A driven roller of 100 mm diameter runs between two plates and presses against standing work. The main plate is in front. This is the rear one, which carries the roller's far bearing.

From the roller's axis, with "forward" meaning towards the work:
- Two rods from the main plate end here in M10 threads, 27 mm forward and 84 mm above and below.
- A bearing housing lies on the inner face, held by four M4 screws on a 38 mm circle, at 45 degrees. Its bearing is 26 mm outside, and this plate must keep the outer ring in.
- A 15 mm washer turns with the shaft's end, level with this plate.
- The roller must stand at least 8 mm proud of the plate, so that only the tread touches the work.
- Bearing load: up to 310 N, in the plate's own plane.

Number a year: 4.

Since the load lies in the plate's plane, a thin flat plate is stiff enough. It is 6 mm 6061-T6, laser-cut and anodised, 89 mm wide and 190 mm high.

The forward edge is 39 mm from the axis, so the tread stands 50 − 39 = 11 mm proud. The two 10.4 mm rod holes sit 12 mm from that edge and 11 mm from the top and bottom, which leaves at least 5.8 mm of metal round them. The plate reaches 50 mm behind the axis.

The centre hole is 21 mm. It overlaps the 26 mm outer ring by 2.5 mm all round and leaves 3 mm round the turning washer. Four 4.5 mm holes take the housing's screws. Corners are rounded to 4 mm.

CAD program (CadQuery, mm):

```python
"""Head cheek. The roller's axis lies at x = -335, z = 0; forward is -x and up is +z."""

import math
import cadquery as cq


def grid(xs, ys):
    return [(x, y) for x in xs for y in ys]


def pair(a, middle=0):
    return (middle - a, middle + a)


def polar(radius, angle):
    return (radius * math.cos(math.radians(angle)), radius * math.sin(math.radians(angle)))


def bolt_circle(d):
    return [polar(d / 2, angle) for angle in range(45, 360, 90)]


CLEAR = {3: 3.4, 4: 4.5, 5: 5.5, 6: 6.6, 8: 9}
LIP_6000 = 21
ALU_T = 6
HEAD_TIP = -374
HEAD_H = 190
HEAD_R = 4
HEAD_CHEEK_HEEL = -285
ROD_HOLE = 10.4
RODS = grid([-362], pair(84))
ROLLER_X = -335
HOUSING_HOLES = bolt_circle(38)

plate = (
    cq.Workplane("XZ")
    .center((HEAD_TIP + HEAD_CHEEK_HEEL) / 2, 0)
    .rect(HEAD_CHEEK_HEEL - HEAD_TIP, HEAD_H)
    .extrude(ALU_T / 2, both=True)
    .edges("|Y")
    .fillet(HEAD_R)
)

holes = (
    cq.Workplane("XZ")
    .pushPoints(RODS)
    .circle(ROD_HOLE / 2)
    .extrude(ALU_T, both=True)
    .pushPoints([(ROLLER_X, 0)])
    .circle(LIP_6000 / 2)
    .extrude(ALU_T, both=True)
    .pushPoints([(ROLLER_X + x, z) for x, z in HOUSING_HOLES])
    .circle(CLEAR[4] / 2)
    .extrude(ALU_T, both=True)
)

result = plate.cut(holes)
```
